A 2 kg camera head bolts to this part, the top of a linear stage's carriage. Its tool face lies 6 mm above two walls of the carriage, each 108 mm long and 5.5 mm thick, with outer faces 69 mm apart; a fixed cover passes 1.5 mm below the walls' tops. From the centre, the walls have M3 threads at ±21 and ±47 mm along and 31.75 mm either side, and 3 mm pins at 0 that stand 3 mm proud. Payloads use four M4 on 100 x 10 mm, or eight M3 at ±10.5 and ±37 mm on the walls' lines. A runaway stop makes the payload push along the travel with 2,800 N, 30 mm above the tool face. Plan on 200 a year.

Six millimetres must hold screw heads, pins and payload threads, so this is a milled plate of 6061-T6, nickel-plated, 108 x 69 mm.

A window of 90 x 34 mm saves 50 g of moving mass and still leaves 9 mm end bars for the M4 threads. Payload screws must end inside the plate: the fixed cover passes 1.5 mm below the M4 threads, and the M3 threads end on the carriage's walls.

The wall screws lie 2.75 mm from the edge, exactly an M3 head's radius. A closed counterbore has no room there, so the recesses are open to the sides. At 3.2 mm deep they sink the heads 0.2 mm below the tool face.

Two pins take the runaway's push even if the screws slip: 1,400 N on 3 x 2.4 mm, between the chamfers, is about 195 MPa, below the alloy's yield of some 275 MPa. One pin sits in a round hole and the other in a short crosswise slot, so that their spacing can't jam.

The part in FreeCAD (millimetres):

```python
"""Carriage frame."""

import math
import FreeCAD as App
import Part
from FreeCAD import Vector

UP = Vector(0, 0, 1)
DOWN = Vector(0, 0, -1)
SIDES = (-1, 1)


def row(count, pitch, middle=0):
    """Evenly spaced places about a middle."""
    return [middle + (k - (count - 1) / 2) * pitch for k in range(count)]


CLEARANCE = {2.5: 2.9, 3: 3.4, 4: 4.5}
COUNTERBORE = {3: 6.5, 4: 7.5}
HEAD_DEPTH = 3.2  # of a counterbore for M3
DOWEL = 3
LEAD_IN = 0.3
DOWEL_SLOT, DOWEL_SLOT_W = 0.4, DOWEL + 0.03  # the rear pin of a pair only clocks its piece
CARRIAGE_L = 108
CARRIAGE_W = 69
FRAME_T = 6
FRAME_EDGE = 0.5
WINDOW_L, WINDOW_W, WINDOW_R = 90, 34, 5
WALL_T = 5.5
SCREW_Y = (CARRIAGE_W - WALL_T) / 2
FRAME_SCREWS = [(s * u, t * SCREW_Y) for t in SIDES for s in SIDES for u in (21, 47)]
PAYLOAD_M3 = [(s * u, t * SCREW_Y) for t in SIDES for s in SIDES for u in (10.5, 37)]  # payload screws end inside the frame
PAYLOAD_M4 = [(u, y) for u in row(2, 100) for y in row(2, 10)]
FRAME_DOWELS = [(0, t * SCREW_Y) for t in SIDES]


def bore(way, point, d, depth):
    """A hole's cylinder, into a face that looks that way."""
    return Part.makeCylinder(d / 2, depth, Vector(*point), way * -1)


def reamed(shape, way, point, d, depth):
    shape = shape.cut(bore(way, point, d, depth))
    return shape.cut(Part.makeCone(d / 2 + LEAD_IN, d / 2, LEAD_IN, Vector(*point), way * -1))


def dowel_mouths(pair):
    """The centres of a round hole and of the ends of a slot along Y, for a pair of dowels."""
    return [pair[0]] + [(pair[1][0], y, pair[1][2]) for y in about(DOWEL_SLOT, pair[1][1])]


def dowel_pair(shape, pair, depth):
    """A round hole and a slot, up from the underside."""
    for d, point in zip((DOWEL, DOWEL_SLOT_W, DOWEL_SLOT_W), dowel_mouths(pair)):
        shape = reamed(shape, DOWN, point, d, depth)
    x, y, z = pair[1]
    corner = Vector(x - DOWEL_SLOT_W / 2, y - DOWEL_SLOT / 2, z)
    return shape.cut(Part.makeBox(DOWEL_SLOT_W, DOWEL_SLOT, depth, corner))


def about(size, middle=0):
    return middle - size / 2, middle + size / 2


def head_recess(u, y):
    """A round-ended recess from a screw out past the frame's side."""
    r = COUNTERBORE[3] / 2
    side = math.copysign(1, y)
    out = y + side * WALL_T
    start, end = Vector(u - r, y, FRAME_T), Vector(u + r, y, FRAME_T)
    arc = Part.Arc(start, Vector(u, y - side * r, FRAME_T), end).toShape()
    lines = Part.makePolygon([end, Vector(u + r, out, FRAME_T), Vector(u - r, out, FRAME_T), start])
    return Part.Face(Part.Wire([arc, lines])).extrude(Vector(0, 0, -HEAD_DEPTH))


frame = Part.makeBox(CARRIAGE_L, CARRIAGE_W, FRAME_T, Vector(-CARRIAGE_L / 2, -CARRIAGE_W / 2, 0))
window = Part.makeBox(WINDOW_L, WINDOW_W, FRAME_T, Vector(-WINDOW_L / 2, -WINDOW_W / 2, 0))
window = window.makeFillet(WINDOW_R, [e for e in window.Edges if e.BoundBox.ZLength > FRAME_T / 2])
frame = frame.cut(window)
frame = frame.makeChamfer(FRAME_EDGE, [e for e in frame.Edges if e.CenterOfMass.z > FRAME_T - 0.01])

# the screw heads' recesses are open to the sides
frame = frame.cut([head_recess(u, y) for u, y in FRAME_SCREWS])
for d, places in ((CLEARANCE[3], FRAME_SCREWS), (3, PAYLOAD_M3), (4, PAYLOAD_M4)):
    frame = frame.cut([bore(UP, (u, y, FRAME_T), d, FRAME_T) for u, y in places])
frame = dowel_pair(frame, [(u, y, 0) for u, y in FRAME_DOWELS], FRAME_T)

result = frame.removeSplitter()
Part.show(result)
```
